Two of these, riveted face to face, form the drum gear of a hand winch.

- The pair sits on a drum flange that is flat from 46.7 to 56 mm radius. Six rivets pass through, from 5 mm blanks, evenly spaced on 51.5 mm radius.
- From the flange, the pinion's teeth reach 8.8 mm and the frame wall stands at 9.5 mm. Leave 3 mm before the wall for rivet heads and end play.
- Pinion at 83 mm centres: 10 teeth, module 3.175, 20 degrees, profile shift +0.9, tip radius 21.25 mm, root radius 13.75 mm. The ratio is 4.1 to 1.
- The teeth of both must line up.
- Worst tooth force: 2.4 kN, shared by the two.
- Greased, open to spray.
- 100,000 a year, at low cost.

Cutting 41 teeth on each of 100,000 rings is slow; one press stroke makes teeth and bore together. Blanking wants teeth wider than the sheet is thick. These are about 4 mm thick at the reference circle, so I use 3 mm C45, hardened afterwards. Two plies make 6 mm, inside the 6.5 mm available.

A profile shift of -0.45 suits the pinion at 83 mm. The tip radius is 68.5 mm and the root 61 mm, each with 0.75 mm of clearance. Tips and roots are rounded.

Only a ring is needed, so an 89 mm bore removes the middle and leaves 4.4 mm inside the rivet holes. These are 5.2 mm, for the rivets to fill.

Because 41 doesn't divide by six, a ply turned by one rivet hole would put its teeth a sixth of a pitch out, about 1.7 mm. A small round notch in the bore sets both plies the same way in the riveting jig.

The part in FreeCAD (millimetres):

```python
"""Gear ply."""

import FreeCAD as App
import Part
from FreeCAD import Vector
from math import acos, cos, degrees, pi, radians, sin, tan


def polar(radius, angle):
    return Vector(radius * cos(radians(angle)), radius * sin(radians(angle)), 0)


module, pressure_angle, ply_t, tip_crown = 25.4 / 8, 20, 3, 0.25
gear_teeth = 41
gear_form = (gear_teeth, -0.45, 61, 63.2, 68.5)
gear_bore = 89
jig_notch_r, jig_notch_angle = 2, 205  # sets both plies in phase for riveting
rivets = 6
rivet_r = 51.5
rivet_phase = 7.5
rivet_hole = 5.2


def toothed(teeth, shift, root, foot, tip):
    """An involute wheel for blanking, with round tips and roots and a tooth on +x."""
    pressure, pitch = radians(pressure_angle), 360 / teeth
    flank = []
    for step in range(5):
        radius = foot + (tip - tip_crown - foot) * step / 4
        roll = acos(module * teeth / 2 * cos(pressure) / radius)
        flank.append((radius, degrees((pi / 2 + 2 * shift * tan(pressure)) / teeth + tan(pressure) - pressure - tan(roll) + roll)))
    foot_half = flank[0][1]
    edges = []
    for angle in (pitch * k for k in range(teeth)):
        rise = [polar(radius, angle - half) for radius, half in flank]
        fall = [polar(radius, angle + half) for radius, half in reversed(flank)]
        rise_curve = Part.BSplineCurve()
        rise_curve.interpolate(rise)
        fall_curve = Part.BSplineCurve()
        fall_curve.interpolate(fall)
        edges += [
            rise_curve.toShape(),
            Part.Arc(rise[-1], polar(tip, angle), fall[0]).toShape(),
            fall_curve.toShape(),
            Part.Arc(fall[-1], polar(root, angle + pitch / 2), polar(foot, angle + pitch - foot_half)).toShape(),
        ]
    return Part.Face(Part.Wire(edges))


result = toothed(*gear_form).extrude(Vector(0, 0, ply_t))
result = result.cut(Part.makeCylinder(gear_bore / 2, ply_t))
result = result.cut(Part.makeCylinder(jig_notch_r, ply_t, polar(gear_bore / 2, jig_notch_angle)))
for k in range(rivets):
    centre = polar(rivet_r, rivet_phase + 360 / rivets * k)
    result = result.cut(Part.makeCylinder(rivet_hole / 2, ply_t, centre))

Part.show(result)
```
